This arm is folded down through 82° by a falling piano lid while an oil damper resists it. Take the pivot as datum: a 4 mm pin between base walls 26.5 mm apart. The damper's 4 mm rod pin lies 13.5 mm up the arm and 5.5 mm toward the lid side; the 4 mm roller axle lies 65 mm up and 13.5 mm toward the lid side.

Two rollers, 12 mm across at their tyres and 22.3 mm long together, turn on the axle, and only they may touch the lid. When the arm is folded, the damper's 12 mm cylinder lies inside it, in line with the rod pin and nearly parallel to the arm. A hand can put 100 N on the rollers, which makes 1,160 N at the rod pin and about as much at the pivot. 30,000 a year, indoors.

A channel of 1.5 mm S235 suits the job: two walls carry the pins, and the web joins them on the lid side, leaving the other side open for the cylinder. It is made in a progressive die, tumbled and painted.

- **Width:** 25.9 mm leaves 0.3 mm a side in the base, and 22.9 mm inside gives the rollers 0.6 mm of end play.
- **Web:** its inner face lies 8 mm from the rod pin, so the cylinder's 6 mm radius clears it by 2 mm.
- **Tip:** the web ends at 55 mm, about 4 mm short of the tyres. The tyres stand 1.6 mm proud of the walls, so the lid meets rubber only.
- **Strength:** each wall takes 580 N. Between pivot and rod pin, where the wall is about 13 mm wide, that makes some 80 MPa. The pins bear on their holes with 580 / (4 × 1.5) = 97 MPa.

The model, in CadQuery:

```python
"""Arm."""

import cadquery as cq

SHEET = 1.5
BEND_R = 1.5
HEEL = SHEET + BEND_R  # where a wall leaves its bend
BASE_W = 29.5
ARM_PLAY = 0.3  # a side
ARM_W = BASE_W - 2 * (SHEET + ARM_PLAY)
PIN_HOLE = 4.3
EAR_R = 4.5
WEB_Y, WEB_FROM, WEB_TO = 15, 7, 55
ROD_PIN = (5.5, 13.5)
AXLE = (13.5, 65)
ARM_EDGE, ARM_FOOT, TIP_R = 5.5, -4.6, 4.4
ARM_WALL = [(WEB_Y - HEEL, WEB_FROM, 0), (3.5, ARM_FOOT, EAR_R), (-5.7, ARM_FOOT, EAR_R), (0.8, 17, 8), (ARM_EDGE, 26, 15),
            (ARM_EDGE, 53, 15), (9.9, AXLE[1] + TIP_R, TIP_R), (AXLE[0] + TIP_R, AXLE[1] + TIP_R, TIP_R),
            (AXLE[0] + TIP_R, 61.5, TIP_R), (WEB_Y - HEEL, 58.5, 1.5), (WEB_Y - HEEL, WEB_TO, 0)]


def arm_wall(corners):
    wall = (
        cq.Workplane("YZ")
        .workplane(offset=-ARM_W / 2)
        .polyline([c[:2] for c in corners])
        .close()
        .extrude(SHEET)
    )
    for y, z, radius in corners:
        if radius:
            corner = cq.selectors.NearestToPointSelector((-ARM_W / 2 + SHEET / 2, y, z))
            wall = wall.edges(corner).fillet(radius)
    return wall


web_origin = (0, WEB_Y - HEEL, WEB_FROM)
web = (
    cq.Workplane("XY", origin=web_origin)
    .slot2D(ARM_W, 2 * HEEL)
    .slot2D(ARM_W - 2 * SHEET, 2 * BEND_R)
    .extrude(WEB_TO - WEB_FROM)
    .intersect(
        cq.Workplane("XY", origin=web_origin)
        .box(ARM_W, HEEL, WEB_TO - WEB_FROM, centered=(True, False, False))
    )
)

wall = arm_wall(ARM_WALL)
pins = (
    cq.Workplane("YZ")
    .pushPoints([(0, 0), ROD_PIN, AXLE])
    .circle(PIN_HOLE / 2)
    .extrude(ARM_W, both=True)
)

result = web.union(wall).union(wall.mirror("YZ")).cut(pins)
```
